This is the fixed half of a spring-closed phone clamp. Datum: the roll axis in the clamp's back; depth toward the phone, height toward the slider.

- Slider: meets the frame at height 20.5 and opens 31.5.
- Two 2 mm rods, fast in the slider, at 13.4 each side, depth 3.75. Heads 4.5 x 1.2 face up at −35 when shut and must stop the slider. Springs, 3.9 across, push from the heads to a seat at 18.5.
- Jaw pin 2.5 x 32 at −38, depth 4.6. The folded jaw is 19.3 wide and 18.5 long, with side lips down to depth 1.25; it opens 90° and needs a stop 2.7 below the pin. The slider's jaw folds down to 11.5.
- Tilt pin 2 x 26 at height 15, depth −0.7, in a leaf 16 wide and 2.9 thick, from −29 up. Its 12.6 wide eye has a heel that stops on the back above 17.4.
- The arm is 4 behind the back.
- Loads: 0.12 N m tilt, 50 N at full opening.
- 200,000 a year.

Two rails hold the rods, and everything that folds lies between them. A 4.7 mm bore for the rod heads in a 7.5 mm rail leaves 1.4 mm above and below. The bore steps to 4.1 at −3.5, which is 31.5 above the shut heads, and so ends the travel. With 25 N a rod on 2.7 mm² that is 9 MPa. A last step, at 18.5, seats the springs.

The jaws fold into a channel 19.5 wide with a 2 mm floor and shallow tracks for their lips. The end bar's inner face is 2.7 below the jaw pin, so the open jaw lies flat on it. An hourglass block between the folded jaws ties the rails together and is cored from behind.

On the back, two ribs 2.4 high flank the leaf. Lugs reach in to 6.4 each side, and the tilt pin springs out in them for an estimated 0.2 N m. All stays within the 4 mm to the arm.

It is ABS, moulded with long cores for the bores and side pins for the tilt pin's holes. The jaw pin's hole crosses both bores, 0.85 off their centres; a 2.46 mm side pin there would leave the 4.7 mm core only 0.27 mm of steel on one side. So that hole is drilled after moulding, and the bores are cleared of burrs before the rods go in.

The model, in CadQuery:

```python
"""Clamp frame."""

import math
import cadquery as cq

draft, core_draft = 1, 0.55
clamp_w = 34
clamp_t = 7.5
clamp_low, clamp_seam, clamp_high = -45.5, 20.5, 37.5
channel_half, clamp_floor, window_reach, square_from = 9.75, 2, 13.2, 7.5
jaw_inset = 7.5
jaw_y = 4.6
jaw_r = 2.7
jaw_len = 18.5
jaw_lip = 2
lip_in_x, lip_floor = 6.6, 1.25  # the folded jaws' lips lie in tracks of the floor
jaw_pin_d = 2.5
tilt_pin_d = 2
pin_grip = 0.04
tilt_y = -0.7
tilt_z = 15
tilt_r = 2.2
leaf_half = 8
eye_half = 6.3
lug_out, rib_h, rib_end = 13, 2.4, -31.5
cheek_in = eye_half + 0.1
rod_x = 13.4
rod_d = 2
rod_head_d = 4.5
rod_z = -35
slide_travel, spring_seat = 31.5, 18.5  # the pads stand 63.5 to 95 apart, and grip phones from 65 wide with 8 to 23 N
spring_d = 3.9


def tan(degrees):
    return math.tan(math.radians(degrees))


def both(*points):
    """The points and their mirror images across x = 0."""
    return [*points, *((-p[0], *p[1:]) for p in reversed(points))]


def level(z):
    """Workplane (x, y); it extrudes up."""
    return cq.Workplane("XY", origin=(0, 0, z))


def front(y):
    """Workplane (x, z); it extrudes toward -y."""
    return cq.Workplane("XZ", origin=(0, y, 0))


def side(x):
    """Workplane (y, z); it extrudes toward +x."""
    return cq.Workplane("YZ", origin=(x, 0, 0))


def panel(plane, u0, u1, v0, v1):
    """A rectangle between these limits."""
    return plane.center((u0 + u1) / 2, (v0 + v1) / 2).rect(abs(u1 - u0), abs(v1 - v0))


def clamp_bar():
    """The bar of the frame, up to the seam."""
    half, middle = clamp_w / 2, clamp_t / 2
    length = clamp_seam - clamp_low
    bar = (
        cq.Workplane("XY", origin=(0, middle, clamp_low))
        .slot2D(clamp_w, clamp_t)
        .extrude(length)
        .faces("<Z")
        .edges()
        .chamfer(0.8)
    )
    # square toward the phone, between the round ends
    low = clamp_low + square_from
    square = (
        level(clamp_low)
        .polyline(both((half - 0.6, middle - 1.2), (half - 0.05, middle), (half - 1.3, clamp_t)))
        .close()
        .extrude(length)
        .edges("|Z")
        .edges(">Y")
        .fillet(1.3)
    )
    square = square.intersect(
        front(clamp_t)
        .polyline(both((half - 4, low - 3.5), (half + 1, low + 1.5), (half + 1, clamp_seam)))
        .close()
        .extrude(clamp_t)
    )
    bar = bar.union(square)

    end = jaw_inset - jaw_r - 0.04
    low, high = clamp_low + end + 0.04, clamp_high - end - 0.04
    flare = clamp_t * tan(core_draft)
    wide = channel_half + flare
    bar = bar.cut(
        panel(front(clamp_floor + clamp_t), -wide, wide, low - flare, high + flare).extrude(clamp_t, taper=core_draft)
    )
    bar = bar.cut(
        panel(front(clamp_floor), -channel_half, channel_half, low, clamp_low + window_reach).extrude(clamp_floor)
    )
    pin = side(-half).center(jaw_y, clamp_low + jaw_inset).circle((jaw_pin_d - pin_grip) / 2).extrude(clamp_w)
    return bar.cut(pin)


def waist(y, half, ends, middle, depth):
    """The hourglass between the folded jaws; it narrows toward +y."""
    centre = (clamp_low + clamp_high) / 2
    inset = depth * tan(draft)
    rise = ends - middle
    radius = (half**2 + rise**2) / (2 * rise)
    far_ends = middle + radius - math.sqrt((radius + inset) ** 2 - (half - inset) ** 2)
    wires = [
        front(v)
        .moveTo(-h, centre - e)
        .threePointArc((0, centre - m), (h, centre - e))
        .lineTo(h, centre + e)
        .threePointArc((0, centre + m), (-h, centre + e))
        .close()
        .val()
        for v, h, e, m in (
            (y, half, ends, middle),
            (y + depth, half - inset, far_ends, middle - inset),
        )
    ]
    return cq.Workplane(obj=cq.Solid.makeLoft(wires, True))


bores = both((rod_x, clamp_t / 2))
part = clamp_bar()
part = part.union(waist(clamp_floor, channel_half + 0.4, 10, 4.4, clamp_t - clamp_floor - 0.2))
part = part.cut(waist(0, leaf_half - 0.8, 5.2, 2.6, clamp_t - 2))

beside = leaf_half + 0.2
for x in (beside, -lug_out):  # lugs of the tilt pin, kept low
    lug = (
        side(x)
        .polyline([(0.8, tilt_z - 9.5), (tilt_y - 2.7, tilt_z), (0, clamp_seam - 0.3), (0.8, clamp_seam - 0.3)])
        .close()
        .extrude(lug_out - beside)
        .edges("|X")
        .edges("<Y")
        .fillet(2.4)
    )
    part = part.union(lug)
cheek = (
    side(0)
    .polyline([
        (0.8, tilt_z - 2.6),
        (tilt_y - tilt_r, tilt_z - 2.4),
        (tilt_y - tilt_r, tilt_z + 1.4),
        (0, clamp_seam - 0.3),
        (0.8, clamp_seam - 0.3),
    ])
    .close()
    .extrude(leaf_half + 0.5, both=True)
    .edges("|X")
    .edges("<Y")
    .fillet(2)
)
part = part.union(cheek)

# the leaf lies between two ribs that blend into the back
rib = (
    level(rib_end)
    .moveTo(lug_out, 0)
    .lineTo(lug_out, 0.8)
    .lineTo(beside, 0.8)
    .lineTo(beside + 0.05, -rib_h)
    .lineTo(beside + 1.1, -rib_h)
    .radiusArc((lug_out, 0), 5)
    .close()
    .extrude(tilt_z - rib_end)
)
rib = rib.intersect(
    side(0)
    .polyline([
        (0.8, rib_end),
        (0, rib_end),
        (-rib_h - 0.4, rib_end + 5),
        (-rib_h - 0.4, tilt_z - 3),
        (0.8, tilt_z - 3),
    ])
    .close()
    .extrude(lug_out + 1)
)
part = part.union(rib).union(rib.mirror("YZ"))

lips = jaw_inset + jaw_len - jaw_lip - 0.5
for x in (-1, 1):  # tracks for the lips
    for z0, z1 in ((clamp_low + lips, clamp_low + lips + 3), (clamp_high - lips - 3, clamp_seam)):
        part = part.cut(
            panel(front(clamp_floor), x * (lip_in_x - 0.2), x * channel_half, z0, z1).extrude(clamp_floor - lip_floor)
        )
part = part.cut(
    panel(front(clamp_floor), -cheek_in, cheek_in, tilt_z - 4.5, tilt_z + tilt_r + 0.2).extrude(clamp_floor)
)
part = part.cut(panel(front(0), -cheek_in, cheek_in, tilt_z - 4.5, clamp_seam).extrude(4))
part = part.cut(
    side(-clamp_w / 2).center(tilt_y, tilt_z).circle((tilt_pin_d - pin_grip) / 2).extrude(clamp_w)
)

# bores for the springs; the rods' heads stop on the step
for z, d, depth in (
    (clamp_low, rod_head_d + 0.2, rod_z + slide_travel - clamp_low),
    (clamp_low, spring_d + 0.2, spring_seat - clamp_low),
    (clamp_seam, rod_d + 0.2, spring_seat - clamp_seam),
):
    part = part.cut(level(z).pushPoints(bores).circle(d / 2).extrude(depth))

result = part
```
